- This gear is one of three that carry the output torque in the last stage of a 20:1 servo gearbox. It rolls between a driven sun and a fixed ring.
- Sun: 24 teeth, thinned by 0.012 mm. Ring: 72 teeth, spaces widened by 0.02 mm. Both are spur, module 0.6, 20°, centred on the gearbox axis and longer than the planet's room.
- Pin: 6.32 mm diameter, parallel to that axis and 14.4 mm from it. Round it run 16 loose needles, 1.5 x 13.8 mm, with no outer ring; they need 0.01 mm play across the diameter.
- Endways: 14.2 mm between two steel washers, in which the gear must turn freely.
- Load: 926 N on the pin at 40 Nm output, half at each mesh; 1,390 N briefly at a 60 Nm stop.
- Speed: 450 rpm on the pin, for 10,000 hours in one filling of grease, at up to 80 °C.
- Play: this stage may add 10 arcmin at the output.
- Quantity: 4,500 a year.

Flank pressure decides the steel. With 24 teeth on a 14.4 mm pitch circle and 14 mm of width, it is about 190 x 2.5 x 0.9 x √(2 x 463/(14 x 14.4)), near 920 MPa. That calls for a hard skin, so the gear is carburised 20MnCr5.

- **Roots:** 463/(14 x 0.6) times a form factor near 3 gives 165 MPa, and about 250 at the 60 Nm stop.
- **Bore:** at 9.33 mm it is itself the needles' outer raceway. That leaves a 1.78 mm rim under the 12.9 mm root circle; a bearing shell of 10 mm outside diameter would leave 1.45.
- **Width:** 14 mm leaves 0.1 mm to each washer.
- **Play:** teeth thinned by 0.012 mm let the planet's centre move (0.032 + 0.024)/2 + 0.01 = 0.038 mm, or 9.1 arcmin at 14.4 mm radius.
- **Making:** the blank has no shoulder, so the hob runs right through. Bore and end faces are ground after hardening. The flanks are not, so planets are matched in sets of three.

The model, in FreeCAD:

```python
"""Second planet gear."""

from math import acos, cos, degrees, radians, sin, tan

import FreeCAD as App
import Part
from FreeCAD import Vector

EDGE = 0.3  # usual chamfer
PIN_GRIP = 0.02
NEEDLE_D = 1.5
NEEDLE_PLAY = 0.01
MODULE, PRESSURE_ANGLE = 0.6, 20
THINNING = 0.012
RING_TEETH = 72
SUN2_TEETH = 24
PLANET2_TEETH = (RING_TEETH - SUN2_TEETH) // 2
PLANET2_W = 14
PIN_HOLE = 6.3  # the needles just close their ring on a pin of this size
PIN_D = PIN_HOLE + PIN_GRIP
PLANET_BORE = PIN_D + 2 * NEEDLE_D + NEEDLE_PLAY


def polar(radius, angle):
    return Vector(radius * cos(radians(angle)), radius * sin(radians(angle)), 0)


def spline(points):
    curve = Part.BSplineCurve()
    curve.interpolate(points)
    return curve.toShape()


def toothed(teeth, inner, flank_from, flank_to, outer, thinning):
    """Face with involute flanks between two radii, joined by arcs that reach inner and outer. A tooth points along x."""
    pitch_r, step = MODULE * teeth / 2, 360 / teeth
    base_r = pitch_r * cos(radians(PRESSURE_ANGLE))

    def involute(radius):
        angle = acos(min(base_r / radius, 1))
        return degrees(tan(angle) - angle)

    radii = [flank_from + (flank_to - flank_from) * share for share in (0, 0.1, 0.3, 0.6, 1)]
    flank = [(r, step / 4 - degrees(thinning / 2 / pitch_r) + involute(pitch_r) - involute(r)) for r in radii]
    edges = []
    for middle in (k * step for k in range(teeth)):
        rise = [polar(r, middle - half) for r, half in flank]
        fall = [polar(r, middle + half) for r, half in reversed(flank)]
        edges += [
            spline(rise),
            Part.Arc(rise[-1], polar(outer, middle), fall[0]).toShape(),
            spline(fall),
            Part.Arc(fall[-1], polar(inner, middle + step / 2), polar(flank_from, middle + step - flank[0][1])).toShape(),
        ]
    return Part.Face(Part.Wire(edges))


def tip_d(teeth):
    return MODULE * (teeth + 2)


def spur_teeth(teeth):
    pitch_r = MODULE * teeth / 2
    outer = pitch_r + 1.2 * MODULE  # on a gear the turned blank gives the tips
    return toothed(teeth, pitch_r - 1.25 * MODULE, pitch_r * cos(radians(PRESSURE_ANGLE)), outer, outer, THINNING)


teeth = PLANET2_TEETH
width = PLANET2_W

gear = Part.makeCylinder(tip_d(teeth) / 2, width)
gear = gear.makeChamfer(EDGE, [e for e in gear.Edges if isinstance(e.Curve, Part.Circle)])
gear = gear.cut(Part.makeCylinder(PLANET_BORE / 2, 3 * width, Vector(0, 0, -width)))
gear.rotate(Vector(0, 0, 0), Vector(0, 0, 1), 180 / teeth)  # the seam of the blank falls in a tooth gap
profile = spur_teeth(teeth).translated(Vector(0, 0, -width))
gear = gear.common(profile.extrude(Vector(0, 0, 3 * width)))

result = gear
Part.show(result)
```
